One half of a window-lock gearbox housing is needed, closed at mid-plane by an opposite half; x runs along the sash from the spindle axis, y inward from the sash face, and the sash clears a body 12 mm wide and 12.5 mm deep, or 33 mm deep within x ±32. Strips pierced as ladders (cam sliders at y 2.1 to 4.6; a main bar, and a return bar that starts at x -43, at y 8.9 to 10.9) and a rack (y 6.5 to 13), 9.6 mm wide, slide 16.5 mm in it, and it carries a follower at y 22 (13 mm hub, toothed sector 4.6 mm thick and 12 mm in radius, stopped against 10 N m by flats 3 mm off its axis) and two wheels at x ±64.5, y 6.5 (4.4 mm thick, 3.2 mm journals, 0.95 kN on each journal). It takes 6.85 mm knurled bushes at x ±21.5, y 22, and a 16 x 2 mm face plate, set back 0.5 mm within x ±32.5, with edge notches 4.6 mm wide and 3.2 mm deep at x ±50; 4 mm fixing screws pass through plate and body at x ±94; 300,000 a year.

Guides, bearings and stops in one piece call for a zinc die casting, with walls of about 1 mm and a degree of draft. The arms reach y 12. The lobe reaches y 29.5, just behind the hub, and is thinned beside the spindle boss.

Each wheel turns in a bored boss that rises to within 0.1 mm of its face. The long bore keeps the pressure under 100 MPa. A rib 1 mm high keeps the two layers of strip apart. The pocket's back wall, at y 25, meets the follower's flats.

Pillars between the strips carry 2.2 mm pegs, which are riveted over the other half. The lugs for the face plate are tongues of the side wall, so nothing exceeds the 12 mm width. The bush holes are 6.8 mm, so that the knurls bite.

The part in CadQuery (millimetres):

```python
"""Case, drawn as assembled, with its pegs and lugs riveted.

As cast, the pegs are straight and 1.4 mm long, and the lugs are 4.4 mm wide and reach 3.9 mm forward from y 2.
"""

from math import radians, tan
import cadquery as cq

PLATE_L = 338
PLATE_W = 16
PLATE_T = 2
JOG, JOG_X, JOG_ANGLE = 0.5, 32.5, 8  # the middle of the face plate is set back
FIXING_X = 94
FIXING_D = 4.6
NOTCH_X, NOTCH_W, NOTCH_H = 50, 4.6, 3.2
BACKSET = 22
SCREW_X = 21.5
TURN = 90
ARM_X, ARM_Y, HALF_H, WALL, DRAFT = 96.5, 12, 6, 1, 1
LOBE_X, LOBE_R, EAR_H, STEP_Y = 28.2, 13, 3.5, 14.5
LOBE_Y = 29.5  # deep enough for a hub with 1.5 of powder metal round its square
BOSS_D, BOSS_NECK, RIB_T, RIB_X, RIB_Y, RECESS_DRAFT = 15, 9, 1.4, 14, 16, 3
BLEND = 0.3  # inside corners of the castings
NOSE_X, NOSE_H = 98.5, 4.5
GROOVE_X, GROOVE_Y, GROOVE_W, GROOVE_H = 75.5, 5, 1.2, 0.3
LUG_LAP = 0.6  # the staked head laps the plate and stands proud of it
PEG_X, PEG_D, PEG_HEAD, FLARE = 71, 2.2, 3.2, 0.5
BUSH_HOLE = 6.8
PILLAR_X, PILLAR_L = 72, 5
GUIDE_X, GUIDE_H, STOP_L = 54, 1, 6
PLAY, ROOM = 0.1, 0.2  # a side, on the faces that carry a load and on the others
LEAD = 0.4  # chamfers that lead the pieces together
OVERRUN = 0.8  # left beyond the stroke, so that only the follower's heels stop it
BAR_T = 2  # no thicker than a rung is wide, so that the ladders can be pierced
BAR_W = 9.6
BAR_END = PLATE_L / 2
RETURN_X = 43
TAIL_X = 86
FRONT_Y = PLATE_T + PLAY + BAR_T / 2  # middle planes of the front, cam and back runs
CAM_Y = FRONT_Y + JOG
BACK_Y = ARM_Y - WALL - PLAY - BAR_T / 2
FOLLOWER_MODULE = 1.75
FOLLOWER_COUNT = 12
ADDENDUM = 1.5
FOLLOWER_W = 4.6
HUB_D = 13
HEEL = 3
FOLLOWER_R = FOLLOWER_MODULE * FOLLOWER_COUNT / 2
STROKE = FOLLOWER_R * radians(TURN)
POST_X = 24
HOOK_X = 11
DOG_L = 4
RACK_FRONT, RACK_BACK = 6.5, BACKSET - FOLLOWER_R + ADDENDUM
RACK_START, RACK_END = -POST_X - DOG_L / 2, HOOK_X + DOG_L / 2
WHEEL_X = 64.5
WHEEL_Y = (FRONT_Y + BACK_Y) / 2
JOURNAL_D = 3.2
WHEEL_W = 4.4
PAD_W, PAD_H = BACK_Y - FRONT_Y - BAR_T - 2 * PLAY, HALF_H - WALL - PLAY - WHEEL_W / 2  # bearing bosses
JOG_RUN = JOG / tan(radians(JOG_ANGLE))
PLATE_HALF = [(JOG_X, PLATE_T / 2 + JOG), (JOG_X + JOG_RUN, PLATE_T / 2), (PLATE_L / 2, PLATE_T / 2)]
PLATE_PATH = [(-x, y) for x, y in reversed(PLATE_HALF)] + PLATE_HALF
SIDES = (-1, 1)
FLOOR = WALL - HALF_H


def pair(x, y):
    """The same place on both sides of the middle."""
    return [(side * x, y) for side in SIDES]


def drafted(profile, depth):
    """Closed profiles taken down to a depth, narrowing by the draft with their corners kept sharp."""
    solids = []
    for top in profile.wires().vals():
        bottom = top.offset2D(-depth * tan(radians(DRAFT)), "intersection")[0]
        solids.append(cq.Solid.makeLoft([top, bottom.moved(cq.Location((0, 0, -depth)))], True))
    return cq.Workplane("XY").newObject(solids)


def housing_outside():
    """The outer form that case and cover share, below their joint at z = 0."""
    front = [(x, y + PLATE_T / 2) for x, y in PLATE_PATH[1:-1]]
    nose_y = BACK_Y - BAR_T / 2 - ROOM
    plan = (
        cq.Workplane("XY")
        .polyline([(-ARM_X, PLATE_T), *front, (ARM_X, PLATE_T), (ARM_X, ARM_Y), (LOBE_X, ARM_Y),
                   (LOBE_X, LOBE_Y - LOBE_R)])
        .tangentArcPoint((-LOBE_R, LOBE_R))
        .lineTo(LOBE_R - LOBE_X, LOBE_Y)
        .tangentArcPoint((-LOBE_R, -LOBE_R))
        .lineTo(-LOBE_X, ARM_Y)
        .lineTo(-ARM_X, ARM_Y)
        .close()
    )
    noses = (  # noses round the fixing screws
        cq.Workplane("XY")
        .pushPoints(pair((FIXING_X + NOSE_X) / 2, (PLATE_T + nose_y) / 2))
        .rect(NOSE_X - FIXING_X, nose_y - PLATE_T)
    )
    outside = drafted(plan, HALF_H).union(drafted(noses, NOSE_H))

    # The lobe is thinned beside the spindle boss, which leaves a rib at its back and at each end.
    ear = (
        cq.Sketch()
        .push([((LOBE_X - RIB_T) / 2, (STEP_Y + LOBE_Y - RIB_T) / 2)])
        .rect(LOBE_X - RIB_T, LOBE_Y - RIB_T - STEP_Y)
        .reset()
        .push([(0, BACKSET)])
        .circle(BOSS_D / 2, mode="s")
        .reset()
        .push([(0, BACKSET - BOSS_D / 2)])
        .rect(BOSS_NECK, BOSS_D, mode="s")
        .reset()
        .clean()
        .vertices()
        .fillet(2 * BLEND)
        .reset()
    )
    recess = (
        cq.Workplane("XY", origin=(0, 0, -HALF_H))
        .placeSketch(ear)
        .extrude(HALF_H - EAR_H, taper=RECESS_DRAFT)
        .faces(">Z")
        .edges()
        .fillet(BLEND)
    )
    for plane, origin, start in (("XZ", (0, LOBE_Y, 0), RIB_X), ("YZ", (LOBE_X, 0, 0), RIB_Y)):
        ramp = (  # each rib ends in a ramp
            cq.Workplane(plane, origin=origin)
            .polyline([(start, -HALF_H), (LOBE_Y, -HALF_H), (LOBE_Y, -EAR_H), (start + HALF_H - EAR_H, -EAR_H)])
            .close()
            .extrude(2 * RIB_T, both=True)
        )
        recess = recess.union(ramp)
    outside = outside.cut(recess).cut(recess.mirror("YZ"))

    grooves = (  # three shallow grooves
        cq.Sketch()
        .push([(x, GROOVE_H / 2 - HALF_H) for x in (-GROOVE_X, 0, GROOVE_X)])
        .trapezoid(GROOVE_W, GROOVE_H, 60)
        .reset()
    )
    outside = outside.cut(
        cq.Workplane("XZ", origin=(0, GROOVE_Y, 0)).placeSketch(grooves).extrude(GROOVE_Y - ARM_Y)
    )
    for x, y in pair(SCREW_X, BACKSET):  # seats of the bushes
        outside = outside.cut(
            cq.Solid.makeCone(BUSH_HOLE / 2 + FLARE, BUSH_HOLE / 2, FLARE, cq.Vector(x, y, -EAR_H))
        )
    return outside


def lugs():
    """Two lugs that pass the notches of the face plate; staking fills the notches and spreads a head."""
    height = NOTCH_H + HALF_H - PLATE_W / 2
    head_w, head_h = NOTCH_W + 2 * LUG_LAP, height + LUG_LAP
    forward = (True, False, False)
    seat = (  # seat of the plate
        cq.Workplane("XY", origin=(0, 0, -HALF_H))
        .pushPoints(pair(NOTCH_X, PLATE_T))
        .box(head_w, WALL, WALL, centered=forward)
    )
    tongue = (
        cq.Workplane("XY", origin=(0, 0, -HALF_H))
        .pushPoints(pair(NOTCH_X, 0))
        .box(NOTCH_W, PLATE_T, height, centered=forward)
    )
    head = (
        cq.Workplane("XY", origin=(0, 0, -HALF_H))
        .pushPoints(pair(NOTCH_X, -LUG_LAP))
        .box(head_w, LUG_LAP, head_h, centered=forward)
    )
    return seat.union(tongue).union(head)


def housing_half(pad_length):
    """The outer form with slideways, bearings and lugs."""
    lean = -FLOOR * tan(radians(DRAFT))
    back, block_y, block_x = ARM_Y - WALL + lean, BACK_Y - BAR_T / 2 - ROOM - lean, TAIL_X + OVERRUN + lean
    bay_x, bay_y = OVERRUN - RACK_START + lean, RACK_BACK + PLAY + lean
    channel = [(block_x, 0), (block_x, block_y), (BAR_END, block_y), (BAR_END, back), (bay_x, back), (bay_x, bay_y)]

    # channel for the bars, with a bay for the rack
    room = drafted(
        cq.Workplane("XY").polyline(channel + [(-x, y) for x, y in reversed(channel)]).close(), -FLOOR
    )
    half = housing_outside().cut(room.faces("<Z").edges().fillet(BLEND))

    guide = (  # behind the sliders, in front of rack and bars
        cq.Sketch()
        .push([(0, (CAM_Y + BACK_Y) / 2)])
        .rect(2 * GUIDE_X, BACK_Y - CAM_Y - BAR_T - 2 * PLAY)
        .reset()
        .push([(0, RACK_FRONT - PLAY + BAR_W / 2)])
        .rect(2 * (RACK_END + STROKE + OVERRUN), BAR_W, mode="s")
        .reset()
        .vertices()
        .fillet(2 * BLEND)
        .reset()
    )
    half = half.union(
        cq.Workplane("XY", origin=(0, 0, FLOOR)).placeSketch(guide).extrude(GUIDE_H, taper=RECESS_DRAFT)
    )
    half = half.union(
        cq.Workplane("XY", origin=(0, 0, FLOOR))
        .pushPoints(pair(WHEEL_X, WHEEL_Y))
        .slot2D(pad_length, PAD_W)
        .extrude(PAD_H, taper=DRAFT)
    )
    half = (
        half.copyWorkplane(cq.Workplane("XY", origin=(0, 0, FLOOR + PAD_H)))
        .pushPoints(pair(WHEEL_X, WHEEL_Y))
        .cskHole(JOURNAL_D + PLAY, JOURNAL_D + 2 * ROOM, 90)
    )

    pocket = (  # its back wall stops the follower's heels
        cq.Workplane("XY", origin=(0, BACKSET, 0))
        .cylinder(FOLLOWER_W + 2 * ROOM, FOLLOWER_R + ADDENDUM + 2 * ROOM)
        .edges("%CIRCLE")
        .fillet(BLEND)
        .union(
            cq.Workplane(
                obj=cq.Solid.makeCone(
                    HUB_D / 2,
                    HUB_D / 2 + LEAD + PLAY,
                    LEAD + PLAY,
                    cq.Vector(0, BACKSET, -FOLLOWER_W / 2 - ROOM - LEAD - PLAY),
                )
            )
        )
        .cut(
            cq.Workplane("XZ", origin=(0, BACKSET + HEEL, 0))
            .rect(2 * LOBE_X, 2 * HALF_H)
            .extrude(-LOBE_R)
        )
    )
    half = half.cut(pocket)
    hub_r = HUB_D / 2 + PLAY + lean
    half = half.cut(
        cq.Solid.makeCone(
            hub_r - HALF_H * tan(radians(DRAFT)), hub_r, HALF_H, cq.Vector(0, BACKSET, -HALF_H)
        )
    )
    half = half.copyWorkplane(cq.Workplane("XY")).pushPoints(pair(SCREW_X, BACKSET)).hole(BUSH_HOLE)

    # way for the fixing screws
    half = half.cut(
        cq.Workplane("XZ").pushPoints(pair(FIXING_X, 0)).circle(FIXING_D / 2).extrude(-ARM_Y)
    )
    half = half.cut(
        cq.Workplane("XZ", origin=(0, BACK_Y, 0))
        .pushPoints(pair((FIXING_X + NOSE_X) / 2, 0))
        .rect(NOSE_X - FIXING_X, FIXING_D)
        .extrude(-ARM_Y)
    )
    return half.union(lugs())


case = housing_half(2 * (PILLAR_X - WHEEL_X))
case = case.union(  # the return bar is laid in against this stop
    cq.Workplane("XY", origin=(0, 0, FLOOR))
    .center(OVERRUN - RETURN_X + STOP_L / 2, BACK_Y)
    .rect(STOP_L, BAR_T + WALL)
    .extrude(GUIDE_H, taper=RECESS_DRAFT)
)
case = case.union(  # pillars between the ladders
    cq.Workplane("XY", origin=(0, 0, FLOOR))
    .pushPoints(pair(PILLAR_X, WHEEL_Y))
    .slot2D(PILLAR_L, BACK_Y - FRONT_Y - BAR_T - 2 * ROOM)
    .extrude(-2 * FLOOR, taper=DRAFT)
)
case = case.union(
    cq.Workplane("XY", origin=(0, 0, -FLOOR))
    .pushPoints(pair(PEG_X, WHEEL_Y))
    .circle(PEG_D / 2)
    .extrude(WALL)
)
for x, y in pair(PEG_X, WHEEL_Y):
    head = cq.Solid.makeCone(PEG_D / 2, PEG_HEAD / 2, FLARE, cq.Vector(x, y, HALF_H - FLARE))
    case = case.union(cq.Workplane(obj=head))

result = case
```
